- A tray station has a finger notch in its front, through which users grip glass-slide trays. The notch cuts through a 2 mm steel front sheet and a rail behind it. This part closes the gap between the two.
- Gap: 8 mm from the sheet's inner face to the rail.
- Notch line, from the middle of its foot: level to 32 mm each side, then rising outward to 48.1 mm at a height of 18 mm. Above that the sheet's cut runs straight up, through a bend of 2 mm inner radius and the top flange behind it. The flange covers the gap to within 0.3 mm of the rail; its underside is 21 mm above the foot.
- Nothing may stand more than 0.5 mm inside the notch line.
- Load: fingers, about 20 N. Glass splinters must not fall through.
- It is fixed before the housing is painted. 300 a year.

One strip of 2 mm DC01, the same steel as the front, can be welded to it and coated with it. Three separate strips would leave two joints at the corners where fingers rest.

The strip is 7.7 mm wide, which leaves 0.3 mm to the rail. It is laser cut and folded twice by 48°, with an inner radius of 2 mm. Its upper face follows the notch line and its thickness lies outside, so the opening loses only 0.2 mm, in its two rounded corners. Both ends run along the notch line to 20.7 mm above the foot, which leaves 0.3 mm to the flange. Ends that stopped at 17.5 mm, half a millimetre before the sheet's cut turns upright, would each leave an opening 3.5 mm high under the flange, through which splinters could fall into the housing. The front corners of the ends are bevelled 2 mm across the strip and 3 mm along it to clear the bend. The weld to the front runs on up these bevels and fills the gap of up to 0.9 mm that they leave.

CAD program (CadQuery, mm):

```python
"""Notch liner. The middle of the notch's foot lies at y = -132, z = 147, and the front sheet's inner face at x = -129."""

import math

import cadquery as cq

SHEET = 2
BOX_TOP = 170
BOX_X = (-131, 3)
LIFT_Y = -132
NOTCH_TOP, NOTCH_FOOT, NOTCH_Z = 58, 32, 147  # half widths, and the height of the finger notch
BEVEL = (2, 3)  # across and along the strip, at the front corners of its ends; it clears the bend under the flange, and is filled by the weld
RAIL_X = (-121, -111.5)
RAIL_TOP = 176

front = BOX_X[0] + SHEET
slope = math.atan2(RAIL_TOP - NOTCH_Z, NOTCH_TOP - NOTCH_FOOT)
c, s = math.cos(slope), math.sin(slope)
rim_z = BOX_TOP - SHEET - 0.3  # the ends stop 0.3 under the flange
half_rim = NOTCH_FOOT + (rim_z - NOTCH_Z) / math.tan(slope)

# half of the folded strip's outline: inner foot, rim, outer foot
half = [
    (NOTCH_FOOT, NOTCH_Z),
    (half_rim, rim_z),
    (half_rim + SHEET * s, rim_z - SHEET * c),
    (NOTCH_FOOT + SHEET * math.tan(slope / 2), NOTCH_Z - SHEET),
]
outline = [(LIFT_Y + y, z) for y, z in half] + [(LIFT_Y - y, z) for y, z in reversed(half)]

liner = (
    cq.Workplane("YZ", origin=(front, 0, 0))
    .polyline(outline)
    .close()
    .extrude(RAIL_X[0] - 0.3 - front)
)
liner = liner.edges("|X").filter(lambda e: abs(e.Center().z - NOTCH_Z) < 0.01).fillet(SHEET)
liner = liner.edges("|X").filter(lambda e: abs(e.Center().z - (NOTCH_Z - SHEET)) < 0.01 and abs(e.Center().y - LIFT_Y) > NOTCH_FOOT).fillet(2 * SHEET)

for side in (-1, 1):
    rim = cq.Plane(
        origin=(front, LIFT_Y + side * half_rim, rim_z),
        xDir=(1, 0, 0),
        normal=(0, s, -side * c),
    )
    corner = (
        cq.Workplane(rim)
        .polyline([(0, 0), (BEVEL[0], 0), (0, BEVEL[1])])
        .close()
        .extrude(2 * SHEET, both=True)
    )
    liner = liner.cut(corner)

result = liner
```
